- Needed: 1,600 a year, for the gripping side of a robot finger's middle link.
- Job: backs a soft silicone pad and closes the link's open channel.
- Datum: y = 0 on the link's joint axis, +y to the gripping side, x = 0 at mid-width.
- Link: two flat rims at y = 4.5. The channel between them is 9.4 mm wide, and the rims reach x = ±8.2.
- Pad: a 1.2 mm skin, 16.7 mm wide outside, with its face at y = 10 and outer corners of 4.6 mm radius, from z = 7.5 to 23.5.
- A moving link and a sensor lead lie in the channel. Keep the middle 7 mm clear up to y = 7.
- Load: 20 N pressed on the pad.
- Dry indoor air.

The pad's skin fixes the outside: 1.2 mm of silicone and 0.05 mm for the bond leave a block 14.2 mm wide and 16 mm long, with its face at y = 8.75.

A 7.6 mm wide hollow runs the full length and keeps link and lead free. The roof over it is 1.15 mm thick. With 20 N at mid-span it bends at (20 × 7.6 / 4) / (16 × 1.15² / 6) = 11 MPa, so ordinary 6061-T6 is ample.

Two tongues reach 3 mm into the channel with 0.05 mm of play on each side. They place the carrier sideways while its adhesive cures, so no screws are needed.

It is milled from both faces. The section is constant along the finger, so the cutter meets no closed pockets. Tumbling takes off the burrs before anodising.

The model, in CadQuery:

```python
"""Middle carrier."""

import cadquery as cq

BOND = 0.05
SEAM = 0.15
HALF = 8.2
CHANNEL = 4.7
MIDDLE_RIM = 4.5
MIDDLE_FACE = 10
MIDDLE_PAD = (7.5, 23.5)
PAD_WALL = 1.2


def block(half, y0, y1, z0, z1):
    """A box centred on x, from y0 to y1 and z0 to z1."""
    return (
        cq.Workplane("XY", origin=(0, y0, z0))
        .box(2 * half, y1 - y0, z1 - z0, centered=(True, False, False))
    )


def pad_section(rim, face, under, z0, z1):
    half, radius = HALF + SEAM - under, 4.6 - under
    return block(half, rim, face - under, z0, z1).edges("|Z and >Y").fillet(radius)


def carrier_tongues(body, rim, face, z0, z1):
    """Two tongues locate a carrier between its link's walls."""
    return (
        body
        .union(block(CHANNEL - BOND, rim - 3, rim, z0, z1))
        .cut(block(CHANNEL - 0.9, -10, face, z0 - 1, z1 + 1))
    )


carrier = pad_section(MIDDLE_RIM, MIDDLE_FACE, PAD_WALL + BOND, *MIDDLE_PAD)
carrier = carrier_tongues(carrier, MIDDLE_RIM, MIDDLE_FACE - 2.4, *MIDDLE_PAD)

result = carrier
```
